Fixed part of a drone's propeller motor. Datum: rotor axis, z = 0 on the mount's pad.

- Mount: pilot 41.94 mm, 2 mm high; 5.5 mm holes on a 92 mm circle at 60, 120, 240 and 300 degrees; two air openings within 37 mm of the axis.
- Stator: bore 76 mm, z = 24 to 50. Windings hang to z = 17.5, between radii 46 and 61.5 mm. Three phase leads, 5.4 mm thick, run down from them 60 mm from the axis, at 168, 180 and 192 degrees.
- Bearings: 42 mm outside, at z = 12 to 24 and 43 to 55. A wave spring 2 mm high preloads the lower one from below.
- Rotating bell: 142 mm outside, 136 mm bore, lower edge at z = 20. The shaft's flange turns above z = 59, and the fan's vanes above z = 56.5, outside a 54 mm eye.
- A fan in the bell draws air up near the shaft and drives it down through the windings.
- Loads: 520 N upward on the shaft, 33 N m of torque.
- Rain and dust; 400 a year.

Both bearings and the stator must run true to one axis, so the base is turned from 6061 and then milled for air and screws.

Thrust lifts the upper bearing against a lip 2.5 mm thick: 520 N over its 42 mm shear circle is 1.6 MPa. That bearing has a tight seat and a circlip groove below it; the lower one slides, and a second groove holds its spring's circlip. The stator is bonded on a 75.94 mm spigot, where 33 N m means only 0.14 MPa.

Air enters a ring-shaped chamber under the hub, rises through sixteen 10 mm holes and leaves by thirty slots, 7 x 12 mm, below the windings. Three of the slots also let the phase leads out. A stepped trough keeps the metal clear of the coils.

The foot, 104 mm across, widens as a cone to the bell's 142 mm. A 1.5 mm lip rises 1.5 mm inside the bell's edge, with 0.5 mm of play, and turns spray away. The four M5 threads sit in a floor 7 mm thick.

The part in build123d (millimetres):

```python
"""Motor base. Its foot's face, the brief's z = 0, lies here at z = 35. The fan in the bell draws air from under the mount's pad up through the hub, and drives it down through the windings and out of the vents."""

import math
from build123d import *

Z = Vector(0, 0, 1)
LEAD_IN = 0.5
PAD_Z = 35
MOTOR_BOLTS = [(46 * math.cos(math.radians(a)), 46 * math.sin(math.radians(a))) for a in (60, 120, 240, 300)]  # M5 on a 92 circle
CAN_D = 142
BASE_D, CONE_Z, RIM_Z = 104, 49, 54
LABYRINTH = (66, 67.5, 56.5)  # the lip's radii and top
TROUGH = ((55, 42), (61, 45.5), (LABYRINTH[0], 49))  # radius and floor of each step
VENTS, VENT_R, VENT_W = 30, (53.5, 65.5), 7
STATOR_BORE = 76
STATOR_Z = (59, 85)
STATOR_SHOULDER = 80
HUB_D, HUB_TOP, HUB_LIP, HUB_HOLES = 50, 92.5, 36, (16, 31.5, 10)
PLENUM = (25.5, 36.7, 45)  # radii and ceiling of the ring that spreads the air over the hub's holes
BEARING_D = 42
BEARING_W = 12
BEARING_Z = (47, 78)
SEAT_FIT = 0.02
WAVE_H = 2
CIRCLIP_Z = (BEARING_Z[0] - WAVE_H, BEARING_Z[1])  # the faces that the circlips bear with
CIRCLIP_GROOVE = 44.5
CIRCLIP_SLOT = 1.85


def facing(at, along):
    """The place of a part whose own z points along that way."""
    return Location(Plane(Vector(at), z_dir=Vector(along)))


def outline(corners, plane=Plane.XY):
    """A face through corners (u, v), or (u, v, radius) where one is rounded."""
    with BuildSketch() as flat:
        Polygon(*[c[:2] for c in corners], align=None)
        for c in corners:
            if len(c) > 2:
                fillet(flat.vertices().sort_by_distance(c[:2])[0], c[2])
    face = flat.face()
    return plane * (face if face.normal_at().Z > 0 else -face)


def turned(corners):
    """The solid of a profile of corners (radius, z) about Z."""
    with BuildPart() as solid:
        revolve(outline(corners, Plane.XZ), axis=Axis.Z)
    return solid.part


def drill(at, along, d, depth, lead=0.0):
    """Cuts a hole from a point on a face, with a 45 degree lead-in if one is asked for."""
    mouth = [(0, -0.3), (d / 2 + lead, -0.3), (d / 2 + lead, 0), (d / 2, lead)] if lead else [(0, 0), (d / 2, 0)]
    add(facing(at, along) * turned([*mouth, (d / 2, depth), (0, depth)]), mode=Mode.SUBTRACT)


def ring(bore, d, length, edge=0.0):
    with BuildPart() as part:
        with BuildSketch():
            Circle(d / 2)
            Circle(bore / 2, mode=Mode.SUBTRACT)
        extrude(amount=length)
        if edge:
            chamfer(part.edges().filter_by(GeomType.CIRCLE), edge)
    return part.part


BEARING_TOP, HUB_TURN = BEARING_Z[1] + BEARING_W, 180 / HUB_HOLES[0]
BASE_HUB = [(HUB_D / 2 - LEAD_IN, HUB_TOP), (HUB_D / 2, HUB_TOP - LEAD_IN), (HUB_D / 2, STATOR_Z[1]), (STATOR_BORE / 2 - 0.03 - LEAD_IN, STATOR_Z[1]), (STATOR_BORE / 2 - 0.03, STATOR_Z[1] - LEAD_IN),
            (STATOR_BORE / 2 - 0.03, STATOR_Z[0]), (STATOR_SHOULDER / 2, STATOR_Z[0])]
BASE_RIM = [(LABYRINTH[1], LABYRINTH[2]), (LABYRINTH[1], RIM_Z), (CAN_D / 2, RIM_Z), (CAN_D / 2, CONE_Z), (BASE_D / 2, PAD_Z)]
BASE_BORE = [(BEARING_D / 2 + LEAD_IN, PAD_Z), (BEARING_D / 2, PAD_Z + LEAD_IN), (BEARING_D / 2, BEARING_Z[1] - CIRCLIP_SLOT), ((BEARING_D - SEAT_FIT) / 2, BEARING_Z[1]), ((BEARING_D - SEAT_FIT) / 2, BEARING_TOP),
             (HUB_LIP / 2, BEARING_TOP), (HUB_LIP / 2, HUB_TOP)]

with BuildPart() as base:
    add(turned([*BASE_HUB, (STATOR_SHOULDER / 2, LABYRINTH[2]), *BASE_RIM, *BASE_BORE]))
    for r, floor in TROUGH:
        add(Pos(0, 0, floor) * ring(STATOR_SHOULDER, 2 * r, LABYRINTH[2] - floor), mode=Mode.SUBTRACT)
    for z in CIRCLIP_Z:
        drill((0, 0, z), -Z, CIRCLIP_GROOVE, CIRCLIP_SLOT)
    with BuildSketch():
        with PolarLocations(sum(VENT_R) / 2, VENTS):
            SlotOverall(VENT_R[1] - VENT_R[0], VENT_W)
        with PolarLocations(HUB_HOLES[1], HUB_HOLES[0], HUB_TURN):
            Circle(HUB_HOLES[2] / 2)
        with Locations(*MOTOR_BOLTS):
            Circle(5 / 2)
    extrude(amount=HUB_TOP, mode=Mode.SUBTRACT)
    add(ring(2 * PLENUM[0], 2 * PLENUM[1], PLENUM[2]), mode=Mode.SUBTRACT)

result = base.part
```
